This shaft carries a small gripper that turns through 90°. All positions are from its gripper end.

- Gripper lug: 8 mm bore, from 0 to 8 mm, with a set screw at 4 mm.
- Belt pulley: 8 mm bore, from 9 to 25 mm, with a set screw at 12.5 mm on the same side.
- Two ball bearings of 6 mm bore, 5 mm wide: the outer faces of their inner rings lie at 26.3 and 44.7 mm. The inner rings turn with the shaft and must not creep.
- A standard 5 mm E-clip holds the far ring.
- The gripper weighs 0.35 kg, centred 32 mm outside the datum end.
- Belt pull is up to 60 N at 20.5 mm; torque peaks at 0.5 N m.
- Xylene vapour; 200 a year.

Torque passes only from pulley to gripper, so those two share the thick end and the bearings can sit on a thinner one. I turn the shaft from 303 stainless against the tailstock.

The first 26.3 mm is 7.98 mm in diameter, an easy fit in both 8 mm bores. Its shoulder stops the near bearing. The seat beyond is 6.008 mm, slightly tight so the rings cannot creep. A groove of 5 mm diameter starts at 44.7 mm for the clip, and 2 mm of shaft remains beyond it.

One milled flat, 18 mm long, serves both set screws. Their marks stay below the round surface, so the pulley still slides off.

The weakest loaded section is the 6 mm seat, at the middle of the near bearing. Gripper weight gives 3.4 × 60.8 = 207 N mm and the belt 60 × 8.3 = 498 N mm; over 21.2 mm³ that is 33 MPa.

The model, in CadQuery:

```python
"""Wrist shaft."""

import cadquery as cq

SHAFT_FLAT = 0.5
BAY = (77, 190)  # the loading bay between the two covers
LANE = sum(BAY) / 2
WRIST_X = (194, 210)
BEARING_BORE = 6
BEARING_LIP = 1.2
SHAFT_SEAT = BEARING_BORE + 0.008
GRIPPER_X = (LANE - 31, LANE + 41)
LUG_X = (GRIPPER_X[1] - 8, GRIPPER_X[1])
SHAFT_D, SHAFT_SHOULDER = 8, WRIST_X[0] - BEARING_LIP - LUG_X[0]
GROOVE_START = WRIST_X[1] + BEARING_LIP - LUG_X[0]
SHAFT_GROOVE, CLIP_GROOVE = (GROOVE_START, GROOVE_START + 0.75), 5  # DIN 6799 5
SHAFT_LONG = SHAFT_GROOVE[1] + 2
SHAFT_FLAT_LONG = 18
SHAFT_PLAY = 0.02
LEAD_IN = 0.3


def turned(*corners):
    """A body of revolution about z, from radii and heights."""
    return cq.Workplane("XZ").polyline(corners).close().revolve(360, (0, 0, 0), (0, 1, 0))


def make_wrist_shaft():
    big, small, groove = (SHAFT_D - SHAFT_PLAY) / 2, SHAFT_SEAT / 2, CLIP_GROOVE / 2
    shaft = turned(
        (0, 0),
        (big - LEAD_IN, 0),
        (big, LEAD_IN),
        (big, SHAFT_SHOULDER),
        (small, SHAFT_SHOULDER),
        (small, SHAFT_GROOVE[0]),
        (groove, SHAFT_GROOVE[0]),
        (groove, SHAFT_GROOVE[1]),
        (small, SHAFT_GROOVE[1]),
        (small, SHAFT_LONG - LEAD_IN),
        (small - LEAD_IN, SHAFT_LONG),
        (0, SHAFT_LONG),
    )
    flat = (
        cq.Workplane("XY")
        .box(SHAFT_FLAT + SHAFT_D / 2, SHAFT_D, SHAFT_FLAT_LONG, centered=(False, True, False))
        .translate((-SHAFT_D, 0, 0))
    )
    return shaft.cut(flat)


result = make_wrist_shaft()
```
